- Lid over the electronics bay in the back of a small uncrewed aircraft; taken off for service.
- Datum: middle of the opening's front edge.
- Opening: 256 mm long; 108 wide for the first 190, then narrowing to 96 at the aft edge; end corners of 22 radius.
- The body's back, which the lid continues, stands 124, 119, 111 and 100 mm above the axis of the pitot tube in the nose at 10, 85, 160 and 240 mm aft. It is also crowned across the opening, by about 4 mm at the front and 9 at 240 mm aft.
- A ledge 12 mm wide runs round inside, 1.35 mm below the outer line. It has M3 threads 11 mm aft at 45 either side, and 245 mm aft at 38 either side.
- Suction in flight: about 13 N in all.
- Full sun, 0 to 40 °C.
- 200 a year.

With only 13 N on it, the lid needs shape more than strength: it must continue the body's curve without a step. I form it from polycarbonate sheet, 1.2 mm thick, so its underside comes within 0.15 mm of the ledge when the outer faces are flush.

The crown across the opening and the fall along it stiffen the thin sheet, so I add no ribs. The edge is trimmed 0.6 mm inside the opening all round, which lets the lid drop in without filing and leaves room for paint and heat.

Four 3.4 mm holes sit over the M3 threads. The 0.4 mm of play takes up trimming error. Plain screws suit a lid that comes off for service and not before each flight.

CAD program (CadQuery, mm):

```python
"""Rear hatch. x to port, y aft from the nose, z up from the pitot tube's axis; the brief's datum lies at x 0, y 460, z 124."""

import math
import cadquery as cq

SIDES = (1, -1)  # port, starboard
HULL_WALL = 1.2
HULL = [(0, 7, -6, 7, 0.5, 2, 2), (5, 17, -10, 19, 3, 2.1, 2.2), (15, 29, -14, 32, 5, 2.2, 2.4), (35, 44, -21, 49, 9, 2.3, 2.6),
        (65, 59, -29, 67, 14, 2.5, 2.9), (105, 72, -36, 84, 20, 2.7, 3.2), (155, 82, -42, 99, 26, 2.9, 3.4),
        (220, 89, -45, 112, 32, 3.2, 3.5), (300, 92, -46, 121, 38, 3.7, 3.5), (390, 92, -45, 125, 44, 4.2, 3.5),
        (470, 91, -43, 124, 48, 4.2, 3.4), (545, 88, -40, 119, 50, 3.9, 3.3), (620, 82, -35, 111, 50, 3.4, 3.1),
        (700, 69, -23, 100, 50, 2.8, 2.7), (770, 53, -4, 90, 51, 2.4, 2.3), (815, 38, 13, 83, 51, 2.1, 2.1),
        (835, 27.1, 23.9, 78.1, 51, 2, 2), (842, 27, 24, 78, 51, 2, 2)]
HULL_DRAFT = 1.5
REAR_HATCH = [(54, 460, 22), (54, 650, 200), (48, 716, 22)]
HATCH_GAP = 0.6
REAR_HATCH_SCREWS = [(45, 471), (38, 705)]
HATCH_SILL = 44


def along(table, u):
    """A table's row at u, on curves that pass through its rows and never overshoot them."""
    k = min(max(sum(row[0] <= u for row in table) - 1, 0), len(table) - 2)
    h = table[k + 1][0] - table[k][0]
    t = (u - table[k][0]) / h

    def slope(i, c):
        (p, a), (q, b) = [((table[j + 1][c] - table[j][c]) / (table[j + 1][0] - table[j][0]), table[j + 1][0] - table[j][0])
                          for j in (max(i - 1, 0), min(i, len(table) - 2))]
        return 3 * (a + b) / ((a + 2 * b) / p + (2 * a + b) / q) if p * q > 0 else 0

    return [(1 + 2 * t) * (1 - t) ** 2 * table[k][c] + t * (1 - t) ** 2 * h * slope(k, c) + t * t * (3 - 2 * t) * table[k + 1][c]
            + t * t * (t - 1) * h * slope(k + 1, c) for c in range(1, len(table[0]))]


def pod_surface(table, y, angle):
    """A point of the fuselage at y, by its angle from +x toward +z."""
    half, low, high, mid, above, below = along(table, y)
    c, s = math.cos(math.radians(angle)), math.sin(math.radians(angle))
    n = above if s > 0 else below
    r = (abs(c) ** n + abs(s) ** n) ** (-1 / n)
    lean = abs(half * r * c) * math.tan(math.radians(HULL_DRAFT))
    return cq.Vector(half * r * c, y, mid + r * s * ((high - mid if s > 0 else mid - low) - lean))


def pod_normal(table, y, angle):
    ahead, behind, before, after = (pod_surface(table, y + a, angle + b) for a, b in ((-0.2, 0), (0.2, 0), (0, -0.2), (0, 0.2)))
    return (behind - ahead).cross(after - before).normalized()


def pod_point(table, y, angle, inset=0.0):
    """The same point of the surface that lies inset under the skin."""
    point = pod_surface(table, y, angle)
    if not inset:
        return point
    normal = pod_normal(table, y, angle)
    return point - cq.Vector(normal.x, 0, normal.z) * (inset / (1 - normal.y ** 2))


def on_skin(table, y, angle):
    """A place on the skin, with z pointing out of it."""
    return cq.Plane(origin=pod_surface(table, y, angle), normal=pod_normal(table, y, angle))


def on_back(x, y):
    """A place on the fuselage's back."""
    low, high = 0, 180
    for _ in range(30):
        angle = (low + high) / 2
        low, high = (angle, high) if pod_surface(HULL, y, angle).x > x else (low, angle)
    return on_skin(HULL, y, angle)


def faired(rows, tolerance=0.05):
    """A solid under a smooth surface through rows of points; each row is flat, and all rows start and end on one plane."""
    skin = cq.Face.makeSplineApprox(rows, tol=tolerance, minDeg=3, maxDeg=3)
    edges = skin.Edges()
    middles = [cq.Vertex.makeVertex(*row[len(row) // 2].toTuple()) for row in (rows[0], rows[-1])]
    ends = [min(edges, key=lambda edge: edge.distance(middle)) for middle in middles]
    chords = [cq.Edge.makeLine(end.startPoint(), end.endPoint()) for end in ends]
    rims = [edge for edge in edges if edge not in ends]
    loops = [rims + chords, *([end, chord] for end, chord in zip(ends, chords))]
    flats = [cq.Face.makeFromWires(cq.Wire.assembleEdges(loop)) for loop in loops]
    return cq.Workplane(obj=cq.Solid.makeSolid(cq.Shell.makeShell([skin, *flats])))


def hull_back(start, end, inset):
    """The fuselage's back between two stations, as a solid that stands on a level floor."""
    rows, floor = [], HATCH_SILL - 8 - inset
    for y in (start + (end - start) * k / 30 for k in range(31)):
        first = angle_at(HULL, y, floor, inset)
        row = [pod_point(HULL, y, first + (90 - first) * a / 20, inset) for a in range(41)]
        for i in (0, -1):
            row[i] = cq.Vector(row[i].x, row[i].y, floor)
        rows.append(row)
    return faired(rows)


def hatch_plan(half, grow=0.0):
    """A hatch seen from above."""
    outline = cq.Wire.makePolygon([cq.Vector(side * x, y, 0) for side in SIDES for x, y, _ in half[::side]], close=True)
    for x, y, radius in half:
        corners = [v for v in outline.Vertices() if math.dist((abs(v.X), v.Y), (x, y)) < 0.01]
        outline = outline.fillet2D(radius, corners)
    plan = cq.Workplane("XY").newObject([outline]).toPending()
    return plan.offset2D(grow) if grow else plan


def angle_at(table, y, z, inset):
    low, high = -90, 90
    for _ in range(24):
        angle = (low + high) / 2
        low, high = (angle, high) if pod_point(table, y, angle, inset).z < z else (low, angle)
    return angle


plan = REAR_HATCH

start, end = plan[0][1], plan[-1][1]
lid = (
    hatch_plan(plan, -HATCH_GAP)
    .extrude(140)
    .intersect(hull_back(start - 10, end + 10, 0))
    .cut(hull_back(start - 10, end + 10, HULL_WALL))
)
for x, y in REAR_HATCH_SCREWS:
    hole = cq.Workplane(on_back(x, y)).circle(3.4 / 2).extrude(5, both=True)
    lid = lid.cut(hole).cut(hole.mirror("YZ"))

result = lid
```
